Plug end of a removable drone arm. Distances are from the socket's nose face, with "in" toward the body.

- Socket: bore 35 H7, 36 deep. Two slots 3.1 wide, 60° either side of the top, take 3 mm key pins 10 in. An undercut lies 8.5 to 13.5 in.
- Seal: O-ring 32 × 1.5, clear of the undercut when home.
- Connector: 29.9 in diameter, 10 long, its face 34.5 in, clocked by a 3 mm dowel from below 29.5 in.
- A loose collar of 42.4 bore, with a lip of 38.3 bore, pulls the part onto the nose with 1.8 kN.
- Arm tube: 40 outside, 38 bore, starting 11 out, with a horizontal 3 mm cross pin 34 out.
- Leads pass through.
- Load: 67 N upward, 312 out.
- Rain, and repeated fitting.
- 180 a year.

Bore fit, seal and seat must share one axis, so the part is turned from 6061-T6, then drilled and reamed for its pins, and anodised against wear.

The plug is 34.96 mm in diameter and 35 mm long, which stops 1 mm short of the socket's floor, so only the flange seats. The O-ring groove is 32.7 mm in diameter and 2 mm wide, centred 23 mm in, well past the undercut. It squeezes the 1.5 mm cord to 1.15 mm.

The flange is 40 mm across and 3 mm thick. The collar's lip bears on a ring of 104 mm², or 17 MPa. To tip the flange clean over its edge takes 1.8 kN × 20 mm = 36 N m, against 67 N × 312 mm = 21 N m. But the seat, a ring of 36 to 40 mm, starts to open on its lower side at a lever of (20² + 18²) / (4 × 20) = 9 mm, or 16 N m, so 1.8 kN doesn't keep it shut at full thrust. The collar must pull with 2.5 kN before the arm flies: that keeps the seat shut up to 23 N m and loads the lip with 24 MPa.

Beyond the flange a 37.7 mm tail runs 46 mm, 38 of them bonded in the tube. Its bore opens from 30 to 35 mm there to save mass. All pin holes are 3.02 mm; those for the keys and the cross pin set the motor's tilt.

CAD program (OpenSCAD, mm):

```openscad
// Arm spigot CW. z runs outward from the plug's inner end, so the socket's nose face is at z = 35; x points down.
//
// Names that end in _R, _START or _END are distances from the drone's centre, where the nose face is at 288.

$fn = 96;

TUBE_PLAY = 0.3;
DOWEL_HOLE = 3.02;  // reamed, for the dowels that keep the motors upright
TUBE_D = 40;
TUBE_WALL = 1;
JOINT_R = 288;
SPIGOT_START = 253;
SPIGOT_END = 337;
SOCKET_BORE = 35;
SPIGOT_D = 34.96;
INSERT_BORE = 30;
FLANGE_T = 3;
TUBE_BORE = TUBE_D - 2 * TUBE_WALL;
TUBE_SEAT_D = TUBE_BORE - TUBE_PLAY;
KEY_R = 278;
KEY_SPREAD_CW = 120;
INSERT_GAP = 0.5;  // between the connector's face and its mate's in the socket, so that only the flange seats
ARM_INSERT_R = SPIGOT_START + INSERT_GAP;
INSERT_PIN_R = ARM_INSERT_R + 5;
GROOVE_R = 265;  // O-ring 32 x 1.5
GROOVE_D = 32.7;
GROOVE_W = 2;
ARM_START = 299;
ARM_PIN_IN = 23;
LEAD_IN = 0.5;

// A round piece, from the (diameter, z) corners of its half section.
module turned(corners) {
    rotate_extrude()
        polygon([for (p = corners) [p[0] / 2, p[1]]]);
}

// A drill's way from the axis out through one wall. Angle 0 is the underside of an arm.
module wall_hole(angle, z, diameter) {
    rotate([0, 0, angle])
        translate([0, 0, z])
            rotate([0, 90, 0])
                cylinder(d = diameter, h = TUBE_D);
}

function key_angles(spread) = [180 - spread / 2, 180 + spread / 2];

spread = KEY_SPREAD_CW;

flange = JOINT_R - SPIGOT_START;
length = SPIGOT_END - SPIGOT_START;
groove = GROOVE_R - SPIGOT_START - GROOVE_W / 2;
c = LEAD_IN;

difference() {
    turned([
        [INSERT_BORE, 0],
        [SPIGOT_D - 4 * c, 0],
        [SPIGOT_D, 2 * c],
        [SPIGOT_D, groove],
        [GROOVE_D, groove],
        [GROOVE_D, groove + GROOVE_W],
        [SPIGOT_D, groove + GROOVE_W],
        [SPIGOT_D, flange],
        [TUBE_D, flange],
        [TUBE_D, flange + FLANGE_T],
        [TUBE_SEAT_D, flange + FLANGE_T],
        [TUBE_SEAT_D, length - c],
        [TUBE_SEAT_D - 2 * c, length],
        [SOCKET_BORE, length],
        [SOCKET_BORE, flange + 2 * FLANGE_T],
        [INSERT_BORE, flange + 2 * FLANGE_T]
    ]);
    for (angle = key_angles(spread))
        wall_hole(angle, KEY_R - SPIGOT_START, DOWEL_HOLE);
    wall_hole(0, INSERT_PIN_R - SPIGOT_START, DOWEL_HOLE);
    translate([0, 0, ARM_START + ARM_PIN_IN - SPIGOT_START])
        rotate([90, 0, 0])
            cylinder(d = DOWEL_HOLE, h = TUBE_D, center = true);
}
```
